In a robot's lift, two parallel cross shafts 330 mm apart must turn by the same angle, 25° to each side of the middle. Each end of both shafts has an arm with a pin 63 mm from the shaft's axis, and one member on each side joins the front pin to the rear one. The pins are shoulder screws of 16 mm diameter, with 16 mm between the arm's face and the screw's head. They run in dry bushes 18 mm outside and 15 mm long. If the rear shaft carries the whole 14 kN peak load on its 70 mm lifting arms, each member is pulled with 14 x 70 / 63 / 2 = 7.8 kN. Make 800 a year; the lift works indoors and cannot be greased.

Equal arms and equal angles make a parallelogram, so the eyes stand exactly as far apart as the shafts: 330 mm. The load only ever pulls, so a straight flat bar is enough and buckling does not arise.

I cut it from 15 mm S355 plate, which matches the bushes and leaves 1 mm of total side play under the screw's head. Both eyes are drilled and reamed to 18 mm in one clamping, because their distance keeps the two shafts in step.

The bar is 32 mm wide with full-round ends. The weakest section lies across an eye, where (32 - 18) x 15 = 210 mm² carry 7.8 kN at 37 MPa. That is about a tenth of the yield. The low stress also keeps the stretch down to 0.03 mm, so the rear of the load does not lag behind the front.

The part in FreeCAD (millimetres):

```python
"""Tie rod."""

import FreeCAD as App
import Part
from FreeCAD import Vector

SHAFT_X = (-240, 90)
THIN = 15
BUSH, EYE = 18, 16  # ISO 7379 screw in an ISO 3547 bush
Z = Vector(0, 0, 1)

tie = SHAFT_X[1] - SHAFT_X[0]
sink = BUSH + 1

# A piece of plate that lies about z = 0
low, top = -THIN / 2, THIN / 2
a = [Vector(0, -EYE, low), Vector(0, EYE, low)]
b = [Vector(tie, -EYE, low), Vector(tie, EYE, low)]
outline = Part.Wire([
    Part.Arc(a[0], Vector(-EYE, 0, low), a[1]).toShape(),
    Part.LineSegment(a[1], b[1]).toShape(),
    Part.Arc(b[1], Vector(tie + EYE, 0, low), b[0]).toShape(),
    Part.LineSegment(b[0], a[0]).toShape(),
])
plate = Part.Face(outline).extrude(Z * THIN)

for x in (0, tie):
    plate = plate.cut(Part.makeCylinder(BUSH / 2, THIN + 2, Vector(x, 0, low - 1)))
    plate = plate.cut(Part.makeCone(sink / 2, 1, sink / 2 - 1, Vector(x, 0, top), -Z))

result = plate
Part.show(result)
```
